A toy quadcopter needs a top cover that hides its electronics and gives it a racing-car look, 100,000 a year for indoor use. In mm from the floor under the craft's middle (x sideways, y aft, z up), it rests on bosses at (±7.4, -54.9, 16.5), (±7.1, -31.5, 26), (±13.6, 23.6, 18.2) and (0, 42, 22.8) and takes 1.4 screws with 2.7 heads, all leaning 22° to the nose like the four rotor axes through (±24.25, ±42.5, 21.5). Round each axis lies a clear ring cover of 21.25 radius, cut back to 19.3 toward the craft's middle, where the canopy must hold it down; a gun block 6.6 wide looks out at the nose, and the canopy must hold down its ears, 9 wide at (0, -50.7, 18.2), a circuit board 25 wide lies at z = 23.2 from y = -21 to 11 with a wire aerial reaching z = 30, and a hand may lean on top with 20 N.

A large, thin shell with no inside features suits vacuum forming, so this is PVC sheet, trimmed after forming. The wall is drawn 0.4 mm thick. Across the cockpit 46 mm of sheet stretches to about 98 mm, so the sheet must start about 0.8 mm thick; 0.4 mm sheet would end near 0.2 mm there. Its sides slope so that it leaves the tool.

The ring openings are cut along the leaning rotor axes. Toward the middle they have a radius of 18.5 mm, which laps the cut-back covers by 0.8 mm and holds them down. Elsewhere the radius is 21.5 mm, leaving 0.25 mm round the covers. The nose slot is 7 mm wide, 0.2 mm clear of the gun block on each side. Its rounded end is at most 5.6 mm wide over the block's ears, so the sheet laps them by at least 1.7 mm a side and holds them down.

Five of the seven screws sit in dents that reach down to their bosses. The screws lean 22° but the sheet lifts straight off the tool, so each dent's rear wall leans back 27° from the screw's axis. The holes are 1.7 mm.

The cockpit rises to 38.4 mm, and its creases and the shoulders stiffen the sheet. Whether it takes 20 N without a lasting dent is to be tested.

The part in build123d (millimetres):

```python
"""Canopy."""

import functools
import math
from bisect import bisect
from build123d import *

TRACK, WHEELBASE, RING_HEIGHT, LEAN = 48.5, 85, 21.5, 22
FRONT = -1
REAR = 1
LEFT = 1
ROUND_DRAFT = 1.5
PLAY = 0.1
CLEAR_D = 1.7
NOTCH_CHORD = {FRONT: 15, REAR: 16}
NOTCH_ANGLE = {FRONT: 180, REAR: 209}
CANOPY_T, CANOPY_DRAFT, CANOPY_BASE, CREASE_R, RIM_R = 0.4, 4, 3, 0.7, 2
DECK_TOP = 0.45
LAP_R, BUTT_R, TRIM_CORNER = 18.5, 21.5, 1.1  # the canopy laps the covers
HULL = [  # y, height of the crest; (x, z) of dish floor, cockpit rim, cockpit foot, spine edge, spine foot, shoulder, ledge root and ledge; x of the hem
    (-51, 16, (0.6, 16), (1.3, 16), (2, 16), (2.8, 15.7), (3.4, 13), (3.7, 11), (3.9, 9.5), (4.1, 8), 4.6),
    (-49, 22.6, (0.7, 22.6), (1.5, 22.6), (2.3, 22.5), (3.4, 22.2), (4.1, 17.5), (4.4, 14), (4.6, 12), (4.8, 10), 5.3),
    (-47, 24.5, (0.8, 24.5), (1.6, 24.5), (2.5, 24.4), (3.6, 24.1), (4.4, 19), (4.7, 15), (4.9, 13), (5.1, 11), 5.7),
    (-42, 26.7, (1, 26.7), (2, 26.6), (2.9, 26.5), (4, 26.2), (4.9, 21), (5.2, 17), (5.4, 14), (5.6, 12), 6.2),
    (-35, 29.2, (1.1, 29.2), (2.2, 29.1), (3.3, 28.9), (4.5, 28.4), (5.4, 23.5), (5.7, 20), (6, 17), (6.3, 14), 7.1),
    (-32, 30.2, (1.1, 30.2), (2.3, 30.1), (3.5, 29.8), (4.8, 29.3), (5.8, 25), (7, 23.5), (7.6, 21), (8.2, 18), 9.4),
    (-29.5, 32.6, (1.2, 32.6), (2.6, 32.4), (4, 30.3), (5.6, 29.7), (6.9, 28), (9.8, 26.7), (10.8, 24.8), (11.6, 23), 13),
    (-26.5, 33.4, (1.3, 33.4), (3, 33.2), (4.9, 30.6), (6.8, 30), (8.1, 27.9), (11.6, 26.4), (12.6, 24.8), (13.4, 23.4), 14.9),
    (-23, 31.8, (1.6, 31.9), (3.4, 33.8), (5.8, 30.6), (8, 30), (9.4, 27.8), (12.8, 26.4), (13.8, 24.4), (14.7, 23), 16.2),
    (-18, 31.5, (2.5, 31.7), (4.2, 34.6), (7.1, 30.6), (9.4, 30), (10.9, 27.8), (14.4, 26.4), (15.5, 23.8), (16.6, 22.4), 18),
    (-12, 31.8, (3.3, 32.1), (5.2, 35.5), (8.5, 30.5), (10.8, 29.9), (12.3, 27.8), (17.6, 26.4), (18.8, 23.2), (20.2, 22.2), 21.6),
    (-8.5, 32.8, (2.9, 33.1), (4.9, 36.1), (9.3, 30.4), (11.4, 29.7), (12.8, 27.5), (19.5, 26.2), (20.4, 23.2), (21.7, 22.3), 22.9),
    (-4.5, 38.4, (2.1, 38), (4.5, 36.4), (8.9, 30.3), (11.2, 29.5), (12.7, 27.2), (19.8, 26), (20.7, 23), (22, 22.2), 23.2),
    (2, 36.2, (1.9, 35.9), (3.9, 34.8), (7.2, 29.8), (10, 28.8), (11.6, 26.2), (19.2, 25.2), (20.5, 22.1), (22, 21.2), 23.1),
    (10, 32.4, (1.5, 32.3), (3, 31.9), (4.7, 28.7), (7.8, 27.5), (9.5, 24.7), (16.8, 24), (19.4, 19.8), (21.3, 18.6), 22.5),
    (13.5, 30.2, (1.2, 30.2), (2.5, 29.9), (3.8, 28), (6.7, 26.8), (8.5, 24.1), (15.3, 23.3), (18.6, 18.8), (20.7, 17.4), 22),
    (16, 27.6, (1.1, 27.6), (2.2, 27.5), (3.4, 27.3), (6.1, 26.4), (7.9, 23.6), (14.2, 22.8), (17.9, 18), (20.3, 16.6), 21.7),
    (20, 26.4, (1, 26.4), (2, 26.3), (3, 26.2), (5.3, 25.5), (7, 22.9), (12.6, 21.9), (16.8, 17.2), (19.4, 15.6), 21),
    (25, 25, (0.9, 25), (1.8, 25), (2.7, 24.9), (4.5, 24.5), (6.1, 22), (10.6, 20.8), (14.5, 16), (17.5, 13.5), 20),
    (30, 23.9, (0.8, 23.9), (1.6, 23.9), (2.4, 23.8), (3.8, 23.6), (5.2, 21.2), (7.6, 19.9), (9.6, 16), (11, 13), 13),
    (38, 23, (0.7, 23), (1.4, 23), (2.1, 22.9), (3.1, 22.7), (4.1, 21), (5.1, 18.5), (5.7, 15), (6.2, 13), 7.5),
    (42, 22.6, (0.5, 22.6), (1, 22.6), (1.5, 22.5), (2.1, 22.3), (2.8, 20.5), (3.4, 18), (3.9, 15), (4.3, 13), 5.3),
    (46, 19.5, (0.5, 19.5), (1, 19.5), (1.5, 19.4), (2, 19.1), (2.6, 17.5), (3.1, 15.5), (3.5, 13), (3.8, 11), 4.8),
]
HULL_STEP = 1.2
DECKS = {FRONT: (10.6, -15.9, 14.6, 4, 45), REAR: (17.2, -21, 4.2, 4, 35)}  # half width, front and rear edge, slope of the front and rear face
DECK_CORNER, CHEEK_DEPTH, TAIL_END = 0.9, 7, 49.2
HEM = [(-26, 24.5), (-11, 10), (3, 6.4), (9, 6.4), (27, 12), (TAIL_END, 16)]  # y, z: two arcs, a flat, an arc and a straight
CANOPY_SCREWS = [  # end, x from the middle, y and seat height in that end's rings
    (FRONT, 7.4, -13.4, DECK_TOP), (FRONT, -7.4, -13.4, DECK_TOP), (FRONT, 7.1, 11.9, DECK_TOP), (FRONT, -7.1, 11.9, DECK_TOP),
    (REAR, 13.6, -18.8, 4.4), (REAR, -13.6, -18.8, 4.4), (REAR, 0, 0, 1.8),
]
SEAT_R, SEAT_DRAFT, POCKET_SINK = 1.9, 5, {FRONT: 0.6, REAR: 0.1}
NOSE_W = 6.6
ARCH_W, ARCH_YS, ARCH_R = 11.4, (-16.9, -20), 6
NOSE_SLOT_W, NOSE_SLOT_END, NOSE_SLOT_CORNER = NOSE_W + 4 * PLAY, -8.6, 2.6
SIN, COS = math.sin(math.radians(LEAN)), math.cos(math.radians(LEAN))
AXIS = Vector(0, -SIN, COS)


def slope(degrees):
    return math.tan(math.radians(degrees))


def ring(end, side=0):
    """The top face of a ring in the craft; side 0 is the middle between the pair."""
    return Plane((side * TRACK / 2, end * WHEELBASE / 2, RING_HEIGHT), (1, 0, 0), AXIS)


def drafted(rows):
    """A ruled block through level rectangles (z, x0, x1, y0, y1)."""
    return Solid.make_loft([Wire.make_polygon([(x0, y0, z), (x1, y0, z), (x1, y1, z), (x0, y1, z)]) for z, x0, x1, y0, y1 in rows], ruled=True)


def post(d, root, tip, at=(0, 0), draft=ROUND_DRAFT):
    """A round boss or core pin, d across at its tip."""
    return Solid.make_cone(d / 2 + abs(tip - root) * slope(draft), d / 2, abs(tip - root), Plane((*at, root), z_dir=(0, 0, tip - root)))


def across(points, half):
    """A side outline (y, z) drawn out to each side."""
    return Solid.extrude(Face(Wire.make_polygon([(-half, y, z) for y, z in points])), (2 * half, 0, 0))


def hull_lines(y):
    """The hull's lines at y, on curves through the rows that never overshoot them."""
    rows = [(r[0], 0, r[1], *(v for point in r[2:-1] for v in point), r[-1], CANOPY_BASE) for r in HULL]
    k = min(max(bisect([r[0] for r in rows], y) - 1, 0), len(rows) - 2)
    rate = lambda i: [(b - a) / (rows[i + 1][0] - rows[i][0]) for a, b in zip(rows[i], rows[i + 1])]
    lean = lambda i: [2 * p * q / (p + q) if p * q > 0 else 0 for p, q in zip(rate(max(i - 1, 0)), rate(min(i, len(rows) - 2)))]
    h = rows[k + 1][0] - rows[k][0]
    t = (y - rows[k][0]) / h
    v = [(1 + 2 * t) * (1 - t) ** 2 * a + t * (1 - t) ** 2 * h * p + t * t * (3 - 2 * t) * b + t * t * (t - 1) * h * q for a, b, p, q in zip(rows[k], rows[k + 1], lean(k), lean(k + 1))]
    return [Vector(x, y, z) for x, z in zip(v[1::2], v[2::2])]


def hull_poles(y):
    """The poles of the section at y, from hem to hem, with every crease rounded."""
    lines, half = hull_lines(y), []
    blend = lambda k, length: (r := RIM_R if k == 2 else CREASE_R) / math.hypot(length, 2.2 * r if k == 2 else 3 * r)
    for k, (a, b) in enumerate(zip(lines, lines[1:])):
        half += [a + (b - a) * blend(k, (b - a).length), b - (b - a) * blend(k + 1, (b - a).length), b]
    return [Vector(-p.X, y, p.Z) for p in half[::-1]] + [lines[0]] + half


def hull(wall):
    """Nose, cockpit, shoulders, skirts and tail as one loft; with a wall, the room inside it."""
    stations, sections = [HULL[0][0]], []
    while stations[-1] < HULL[-1][0] - HULL_STEP:
        stations.append(stations[-1] + min(HULL_STEP, HULL_STEP / 3 + (stations[-1] - stations[0]) / 15))
    for y in stations:
        poles, fore, aft = hull_poles(y), hull_poles(y - 0.2), hull_poles(y + 0.2)
        last, moved = len(poles) - 1, []
        for j, p in enumerate(poles):
            normal = (poles[min(j + 1, last)] - poles[max(j - 1, 0)]).cross(aft[j] - fore[j]).normalized()
            square = y in (stations[0], stations[-1]) or j in (0, last)
            moved.append(p - Vector(normal.X, 0 if square else normal.Y, 2 if j in (0, last) else normal.Z) * wall)
        curve = Edge.make_bspline(moved, [0, 0, 0, *range(last - 1), *[last - 2] * 3], 3)
        sections.append(Wire([curve, Edge.make_line(moved[-1], moved[0])]))
    return Solid.make_loft(sections)


def deck(end, wall):
    """The flat between a pair of rings, with the cheeks at the nose and the slope at the tail."""
    half, front, rear, front_slope, rear_slope = DECKS[end]
    top, bottom = ring(end).offset(DECK_TOP - wall), CANOPY_BASE + 0.5 - 5 * wall
    fore = top.from_local_coords((0, front + wall * slope((90 - LEAN - front_slope) / 2), 0))
    aft = top.from_local_coords((0, rear - wall * slope((90 + LEAN - rear_slope) / 2), 0))
    wide = lambda z: half - wall - (z - fore.Z) * slope(CANOPY_DRAFT)
    with BuildPart() as part:
        add(across([(fore.Y, fore.Z), (fore.Y - (fore.Z - bottom) * slope(front_slope), bottom), (aft.Y + (aft.Z - bottom) * slope(rear_slope), bottom), (aft.Y, aft.Z)], half + 5))
        add(drafted([(z, -wide(z), wide(z), -80, 80) for z in (0, 40)]), mode=Mode.INTERSECT)
        fillet(part.edges().filter_by(lambda e: e.center().Z > bottom + 0.1), DECK_CORNER - wall)
    return part.part


def screw_pocket(seat, wall):
    """The dent that lets a screw down to its seat; its rear leans back to give the tool its draft."""
    radius, height = SEAT_R - 0.3 + wall, 8
    fore, aft = height * slope(SEAT_DRAFT), height * slope(LEAN + SEAT_DRAFT)
    rims = [Wire.make_circle(radius, Plane((0, 0, -wall))), Wire.make_circle(radius + (fore + aft) / 2, Plane((0, (aft - fore) / 2, height - wall)))]
    return seat * Solid.make_loft(rims, ruled=True)


@functools.cache
def canopy_body(wall):
    """The canopy as a solid; with a wall, its inside, which is the forming tool."""
    with BuildPart() as part:
        add(hull(wall))
        for end, x, y, seat in CANOPY_SCREWS[2:]:
            add(screw_pocket(ring(end).location * Pos(x, y, seat - POCKET_SINK[end]), wall), mode=Mode.SUBTRACT)
        for end, x, y, seat in CANOPY_SCREWS[4:]:
            add(ring(end).location * post(2 * (SEAT_R + 0.3 - wall), -1 - wall, seat - wall, (x, y), SEAT_DRAFT))
        add(deck(FRONT, wall))
        add(deck(REAR, wall))
    return part.part


def ring_opening(end):
    """What is trimmed from the canopy round a left ring: it laps the cover over the notch and butts against it elsewhere."""
    with BuildSketch() as opening:
        Circle(BUTT_R)
        with Locations(Rot(0, 0, NOTCH_ANGLE[end]) * Pos(NOTCH_CHORD[end], 0)):
            Rectangle(BUTT_R, 2 * BUTT_R, align=(Align.MIN, Align.CENTER), mode=Mode.SUBTRACT)
        Circle(LAP_R)
        fillet(opening.vertices().filter_by(lambda v: abs(math.hypot(v.X, v.Y) - BUTT_R) < 0.01 and v.X < 0), TRIM_CORNER)
    return opening.sketch


def nose_opening():
    """The slot for the nose block, which widens into an arch down the cheeks."""
    (start, foot), half = ARCH_YS, NOSE_SLOT_W / 2
    with BuildSketch() as opening:
        with BuildLine():
            Polyline((ARCH_W / 2, foot), (ARCH_W / 2, foot - 10), (-ARCH_W / 2, foot - 10), (-ARCH_W / 2, foot))
            RadiusArc((-ARCH_W / 2, foot), (-half, start), ARCH_R)
            Line((-half, start), (half, start))
            RadiusArc((half, start), (ARCH_W / 2, foot), ARCH_R)
        make_face()
        with Locations((0, NOSE_SLOT_END)):
            RectangleRounded(NOSE_SLOT_W, 20, NOSE_SLOT_CORNER, align=(Align.CENTER, Align.MAX))
    return opening.sketch


def hem_line():
    """The canopy's lower edge in the side view (y, z), from the cheeks past the skirt to the tail."""
    cheek = lambda y: tuple(ring(FRONT).from_local_coords((0, y, -CHEEK_DEPTH)))[1:]
    with BuildLine() as hem:
        Polyline(cheek(-24), cheek(-13), HEM[0])
        bow = TangentArc(HEM[2], HEM[1], tangent=(-1, 0))
        TangentArc(HEM[1], HEM[0], tangent=bow % 1)
        Line(HEM[2], HEM[3])
        TangentArc(HEM[3], HEM[4], tangent=(1, 0))
        Line(HEM[4], HEM[5])
    return hem.wire()


with BuildSketch(Plane.YZ) as below_hem:
    with BuildLine():
        add(hem_line())
        Polyline(tuple(hem_line().vertices().sort_by(Axis.X)[0]), (-70, 0), (70, 0), (70, 40), (TAIL_END, 40), HEM[-1])
    make_face()
with BuildPart() as canopy:
    add(canopy_body(0))
    add(canopy_body(CANOPY_T), mode=Mode.SUBTRACT)
    for end in (FRONT, REAR):
        opening = ring(end, LEFT).location * ring_opening(end)
        extrude(opening, 35, both=True, mode=Mode.SUBTRACT)
        extrude(opening.mirror(Plane.YZ), 35, both=True, mode=Mode.SUBTRACT)
    extrude(ring(FRONT).location * nose_opening(), 30, both=True, mode=Mode.SUBTRACT)
    extrude(below_hem.sketch, 30, both=True, mode=Mode.SUBTRACT)
    with Locations(*[ring(end).location * Pos(x, y, seat) for end, x, y, seat in CANOPY_SCREWS]):
        Cylinder(CLEAR_D / 2, 2, mode=Mode.SUBTRACT)

result = canopy.part
```
